Under a van's two main rails hangs a cage that holds the battery and takes the push of the rear axle's links. Four upright members join the cage to the rails.

- Above: the underside of a rail, 40 wide, 530 mm over the ground. The rail is a box tube with 6 mm corners, so the middle 28 mm are flat.
- Below: the top of a 40 mm crossmember with the same corners, 220 mm over the ground, directly underneath. It runs across the van, the rail along it.
- Battery rails and a short link crossmember, 40 high, are welded to its sides. They need flat faces. The link crossmember is also 40 wide.
- In the hardest stop the cage pushes its lower end fore or aft with 1 kN. On the worst post the link crossmember adds 2.7 kN in the same plane, 170 mm above the lower end.
- This load comes back at every hard stop for years, in road spray.
- Needed: 1,600 a year.

This is a short column, welded at both ends, that mostly bends. A square tube of 40 mm matches the rail and the crossmember in width, and it gives the battery rails flat sides. At each end two of its sides stand over the neighbour's rounded corners, where the gap grows from 0.8 mm at the inside of the wall to 6 mm at the outside. There the weld must fill the groove and join the full 3 mm of the wall; at the lower end these are the front and rear sides, which bend the most. The post's own sides are flat over 28 mm too. That will do for the battery rails, but the link crossmember misses its full flat face: its front and rear walls stand over the post's corners with the same gap, and there too the weld must fill the groove and join the full wall.

The distance between the neighbours sets the length: 530 - 220 = 310 mm, sawn square. The 1 kN sway gives 1,000 x 310 / 2 = 155 N m at the ends. The 2.7 kN gives at most 2,700 x 170 x 140 / 310 = 207 N m at the link. With a 3 mm wall the section modulus is about 4,660 mm³, so the two come to 33 and 44 MPa, or 78 if they fell on one spot. A 2 mm wall would bring that to about 105 MPa. S355 itself would bear it, but the welds see it at every hard stop, so I take 3 mm.

The part in CadQuery (millimetres):

```python
"""Inner post. Z runs up from its lower end, which is 220 mm over the ground; RAIL_Z and CAGE_Z are the heights of the rail's and the crossmember's middles."""

import cadquery as cq

RAIL_Z = 570
CAGE_Z = 200
INNER_POST = (40, 40, 3, RAIL_Z - CAGE_Z - 60)


def box_tube(wide, high, wall, long):
    """A sawn box tube along Z."""
    outside = cq.Workplane("XY").rect(wide, high).extrude(long).edges("|Z").fillet(2 * wall)
    inside = (
        cq.Workplane("XY")
        .rect(wide - 2 * wall, high - 2 * wall)
        .extrude(long)
        .edges("|Z")
        .fillet(wall)
    )
    return outside.cut(inside)


result = box_tube(*INNER_POST)
```
